The part carries the elbow servo of a half-scale, hand-moved arm and turns on the roll servo below it. Dimensions start at the roll servo's horn face, on its axis.
- Horn: 16 mm across, 3 mm thick, four M2 screws on a 12 mm circle, to be driven from above with a straight driver.
- Elbow servo: 20 mm wide, 23 mm thick, standing tail down. Tail at 35 mm, output axis at 59.5 mm and 41.25 mm out. M2 screws at 37 mm height, 8 mm to each side, front and back.
- A fork folds round that servo. Its 10 mm wide web lies 17.3 mm from the elbow axis and should be stopped about a degree past the point where it hangs 4° from parallel with this link.
- The 1 mm fixed leg of the elbow spring comes down 28.3 mm in front and 5 mm inboard of the elbow axis, to 39.5 mm height, and must not slip out.
- The elbow servo's lead comes down the back of the seat, 43.75 mm out. A 2.5 mm cable tie holds it on the beam at 33.7 mm height, so that the plug takes no pull.
- Bending at the horn 1.5 N·m.
- Yearly need: 100.

I need a short post and an arm reaching sideways. A 21.5 mm neck rises from the horn to a beam 28 mm wide and 14.5 mm high, and the servo stands in a seat 10 mm deep in that beam, open at its far end.

The neck has four flutes over the horn screws, and they go on through the beam as 5 mm holes, so a driver drops straight in. What is left bends at about 3 MPa under 1.5 N·m. That is acceptable across the layers, so the part is printed in PLA standing on its neck, with the seat looking up. The beam rests on supports.

A tongue 12 mm wide and 4.5 mm thick runs out under the servo, 18.75 mm past the elbow axis, and the fork's web folds against it. The spring's leg drops into a closed 1.4 mm hole in a front lug, which is arched underneath to keep the case screw reachable.

The part in CadQuery (millimetres):

```python
"""Elbow link.

The origin lies on the roll servo's axis, 98.5 mm below its horn face; z points up, x out to the elbow servo, and -y is the front.
J2 is the shoulder axis, J3 the roll servo below this part, J4 the elbow and J5 the next roll servo. The body "link 3" is this part.
"""

import math
import cadquery as cq

UPPER_ARM = 158  # J2 to elbow level
ELBOW_OFFSET = 41.25  # J3 to J4, and J4 to J5
SERVO_W = 20
SERVO_L = 34
SERVO_D = 23
SERVO_NOSE = 9.5  # output axis to the near end
SERVO_TAIL = SERVO_L - SERVO_NOSE
SERVO_MID = SERVO_L / 2 - SERVO_NOSE  # output axis to the middle of the case
CASE_PITCH = (16, 30)
TAIL_HOLES = [(i * CASE_PITCH[0] / 2, -CASE_PITCH[1] / 2 - SERVO_MID) for i in (-1, 1)]
HORN_D = 16
HORN_T = 3
HORN_PCD = 12
HORN_HEIGHT = SERVO_D + HORN_T
CLEAR_D, KEY_D = 2.4, 5  # M2 clearance hole; way for the driver
CLOSE_D = 2.1  # drilled, where the screws clock a link on its horn or a servo on its flange
PILOT_GAP = 0.1
RIM_H = 1.2
HORN_PLATE = 3.6  # under the heads of the horn screws, whose ends then stay 0.6 off the case behind the 3 mm horn
SEAT_GAP, CLAMP_GAP = 0.2, 0.1  # a side: round a servo, and where its screws draw the seat's walls onto it
LEAD_IN, EDGE_R = 0.5, 1
SEAT_Y = 14  # outer face of a servo's seat, inside a fork
LEAD_X = 2.5
MARK_D, MARK_DEPTH = 1.5, 2  # small blind holes
FLUTE_AT = 6.3
FLUTE_R = 2.7
ARM_TOP = 72.5  # back of the J3 servo
NECK_Z, NECK_D, NECK_MOUTH = ARM_TOP + HORN_HEIGHT, 21.5, 7.5
BEAM_X, BEAM_Z, BEAM_R = (-11.5, 52), (129, 143.5), 4
TONGUE_X, TONGUE_W, BEAM_MARK = 60, 12, (15.5, 133)
ELBOW_LUG = (33.8, 39.3, 31, 137.8)  # x from, x to, reach, underside
COIL_START, LEG_PLAY = 20.5, 0.4
ELBOW_SPRING = dict(d=1, r=5.1, fixed=20, start=180, wind=7 * 360 + 164, moving=13.5, pitch=-1.05, free=185)
ELBOW_LEG_Y = COIL_START + ELBOW_SPRING["wind"] / 360 * abs(ELBOW_SPRING["pitch"])  # outer leg
LOOP_TIE_D = 6
TIE_WAY, TIE_SUNK = (3.2, 1.6), 1  # ring channel of an anchor: wide, high; its centre under the face
DOWN = (0, 0, -1)
BACK = (0, 1, 0)
ANCHOR = cq.Plane(origin=(ELBOW_OFFSET + LEAD_X, SEAT_Y - TIE_SUNK, 132.2), xDir=BACK, normal=DOWN)


def block(x, y, z):
    """A box between two values on each axis."""
    return cq.Workplane("XY", origin=(x[0], y[0], z[0])).box(x[1] - x[0], y[1] - y[0], z[1] - z[0], centered=False)


def flutes(mouth, at, z, height):
    """Four flutes in line with the horn screws, a mouth wide at that radius."""
    flare = (mouth / 2 - FLUTE_R) / (at - FLUTE_AT)
    lean = math.atan(flare)
    x, y = FLUTE_AT - FLUTE_R * math.sin(lean), FLUTE_R * math.cos(lean)
    far = (at + 4, y + flare * (at + 4 - x))
    one = (
        cq.Workplane("XY", origin=(0, 0, z))
        .moveTo(x, y)
        .threePointArc((FLUTE_AT - FLUTE_R, 0), (x, -y))
        .lineTo(far[0], -far[1])
        .lineTo(*far)
        .close()
        .extrude(height)
    )
    return [one.rotate((0, 0, 0), (0, 0, 1), 90 * k) for k in range(4)]


def horn_holes(z, depth):
    """Close holes for the four screws of an XL330 horn."""
    return (
        cq.Workplane("XY", origin=(0, 0, z))
        .polarArray(HORN_PCD / 2, 0, 360, 4)
        .circle(CLOSE_D / 2)
        .extrude(depth)
    )


def horn_foot(z, d):
    """A round foot on the XL330 horn whose face lies at z; its rim is the pilot."""
    bore, low, c = HORN_D / 2 + PILOT_GAP, z - RIM_H, 0.4
    section = [
        (0, z), (bore, z), (bore, low + c), (bore + c, low),
        (d / 2 - c, low), (d / 2, low + c), (d / 2, z + HORN_PLATE), (0, z + HORN_PLATE),
    ]
    foot = cq.Workplane("XZ").polyline(section).close().revolve(360, (0, 0), (0, 1))
    return foot.cut(horn_holes(z, HORN_PLATE))


def tie_channel(anchor):
    """The ring that leads a cable tie under the face of that anchor."""
    return (
        cq.Workplane(anchor)
        .circle(LOOP_TIE_D / 2 + TIE_WAY[1])
        .circle(LOOP_TIE_D / 2)
        .extrude(TIE_WAY[0] / 2, both=True)
    )


def leg_hole(spring, x, y, z):
    """Mouth and diameter of the hole that traps the fixed leg of a spring whose axis lies at x."""
    return (x - spring["r"] + LEG_PLAY / 2, -y, z), spring["d"] + LEG_PLAY


ELBOW_LEG_HOLE = leg_hole(ELBOW_SPRING, ELBOW_OFFSET, ELBOW_LEG_Y, BEAM_Z[1])

(x0, x1), (z0, z1) = BEAM_X, BEAM_Z
floor, seat = UPPER_ARM - SERVO_TAIL, SERVO_D / 2 + CLAMP_GAP
link = (
    block(BEAM_X, (-SEAT_Y, SEAT_Y), BEAM_Z)
    .edges("|Z and <X").fillet(BEAM_R)
    .faces("<Z or >Z").edges("not >X").fillet(EDGE_R)
)

# Seat of the XL330 case, open at the far end, with a lead-in
link = (
    link.cut(block((ELBOW_OFFSET - SERVO_W / 2 - SEAT_GAP, x1), (-seat, seat), (floor, z1)))
    .edges(cq.selectors.BoxSelector((20, -seat - 0.01, z1 - 0.01), (x1 - 0.01, seat + 0.01, z1 + 0.01)))
    .chamfer(LEAD_IN)
)
link = link.cut(
    cq.Workplane("XZ").polyline([(x1 - 5, z1), (x1, z1 - 5), (x1, z1)]).close().extrude(SEAT_Y, both=True)
)

# Tongue that the elbow fork folds against
half = [(x1 - 2, SERVO_D / 2), (x1, SERVO_D / 2), (x1, TONGUE_W / 2), (TONGUE_X, TONGUE_W / 2)]
tongue = (
    cq.Workplane("XY", origin=(0, 0, z0))
    .polyline(half + [(x, -y) for x, y in reversed(half)])
    .close()
    .extrude(floor - z0)
    .edges("|Z")
    .filter(lambda e: abs(e.Center().y) < TONGUE_W / 2 + 0.01 and e.Center().x < x1 + 0.01)
    .fillet(3.5)
    .edges("|Z and >X")
    .fillet(2)
    .faces(">Z")
    .edges()
    .filter(lambda e: e.Center().x > x1 - 0.01 and abs(e.Center().y) < SERVO_D / 2 - 0.1)
    .fillet(1.5)
)
link = link.union(tongue)

# Fluted neck on the J3 horn; the flutes go on as holes through the beam
neck_low = NECK_Z + HORN_PLATE
neck = cq.Workplane("XY", origin=(0, 0, neck_low)).circle(NECK_D / 2).extrude(z0 - neck_low)
for flute in flutes(NECK_MOUTH, NECK_D / 2, neck_low, z0 - neck_low):
    neck = neck.cut(flute)
neck = (
    neck.edges("|Z")
    .filter(lambda e: math.hypot(e.Center().x, e.Center().y) > NECK_D / 2 - 0.01)
    .fillet(0.8)
)
link = link.union(neck).union(horn_foot(NECK_Z, NECK_D))
link = (
    link.copyWorkplane(cq.Workplane("XY", origin=(0, 0, z1)))
    .polarArray(FLUTE_AT, 0, 360, 4)
    .cskHole(KEY_D, KEY_D + 2 * LEAD_IN, 90, depth=z1 - z0)
)

# Lug with a hole for the fixed leg of the elbow spring, arched over the case screw
a, b, reach, under = ELBOW_LUG
lug = (
    cq.Workplane("YZ", origin=(a, 0, 0))
    .moveTo(6 - reach, under)
    .lineTo(-reach, under)
    .lineTo(-reach, z1)
    .lineTo(1 - SEAT_Y, z1)
    .lineTo(1 - SEAT_Y, under)
    .lineTo(-SEAT_Y, under)
    .threePointArc((3 - (reach + SEAT_Y) / 2, under + 1.5), (6 - reach, under))
    .close()
    .extrude(b - a)
    .edges("|Z and <Y")
    .fillet(1.5)
)
link = link.union(lug)
link = link.cut(
    cq.Workplane("XZ")
    .pushPoints([(ELBOW_OFFSET + x, UPPER_ARM + y) for x, y in TAIL_HOLES])
    .circle(CLEAR_D / 2)
    .extrude(SEAT_Y, both=True)
)
mouth, d = ELBOW_LEG_HOLE
link = (
    link.copyWorkplane(cq.Workplane("XY", origin=(0, 0, z1)))
    .pushPoints([mouth[:2]])
    .cskHole(d, d + 2 * LEAD_IN, 90, depth=z1 - z0)
)
link = link.cut(tie_channel(ANCHOR))
link = link.cut(
    cq.Workplane("XZ", origin=(0, -SEAT_Y, 0)).pushPoints([BEAM_MARK]).circle(MARK_D / 2).extrude(-MARK_DEPTH)
)

result = link
```
